- Sits under the M6 screw in the end of a wheel axle and clamps the hub and bearing stack.
- Hub face: bore 15 mm, opened to 16 by its chamfer. A keyway reaches 9.8 mm from the axis.
- The axle's end lies 0.5 mm below that face, so the washer spans the bore unsupported.
- Screw: M6 × 20 cap screw, head 10 mm across, about 7 kN. The thread in the axle is 18 mm deep.
- Room: the wheel disc, with its 32 mm bore, must pass over it when the wheel is changed.
- Exposed to rain and salt. 80 needed a year.

A common M6 washer is too small and too thin to bridge a 16 mm opening, so this one is turned from 303 stainless bar.

Thickness is the main choice. The screw head presses at a radius of 5 mm and the hub supports at 8, so a section across the middle sees 7,000 × 3 / π = 6.7 N m. At 4 mm thick that is about 136 MPa. At 3 mm it would be about 242, which is the steel's yield.

The diameter of 25 mm covers the keyway with 2.7 mm to spare, so the key can't creep out, and still lets the wheel's 32 mm bore pass over it. The hole is 6.6 mm. With 4 mm of washer and the 0.5 mm gap, the screw keeps 15.5 mm of thread.

The part in build123d (millimetres):

```python
"""End washer."""

from build123d import *

CLEAR = {3: 3.4, 4: 4.5, 5: 5.5, 6: 6.6, 8: 8.4}  # clearance holes
LEAD_IN = 0.5
END_WASHER_D, END_WASHER_T = 25, 4  # stiff enough to bridge the bore at an M6 screw's 7 kN


def half_section(corners):
    """Half section of a round piece about z, from corners (diameter, z) or (diameter, z, chamfer)."""
    with BuildSketch() as section:
        Polygon(*[(c[0] / 2, c[1]) for c in corners], align=None)
        for d, z, size in (c for c in corners if len(c) == 3):
            chamfer(section.vertices().sort_by_distance((d / 2, z, 0))[0], size)
    return Plane.XZ * section.sketch


def revolved(*corners):
    """A plain round piece from the corners of its half section."""
    with BuildPart() as piece:
        revolve(half_section(corners), Axis.Z)
    return piece.part


d = END_WASHER_D
t = END_WASHER_T

result = revolved((CLEAR[6], 0), (d, 0), (d, t, LEAD_IN), (CLEAR[6], t))
```
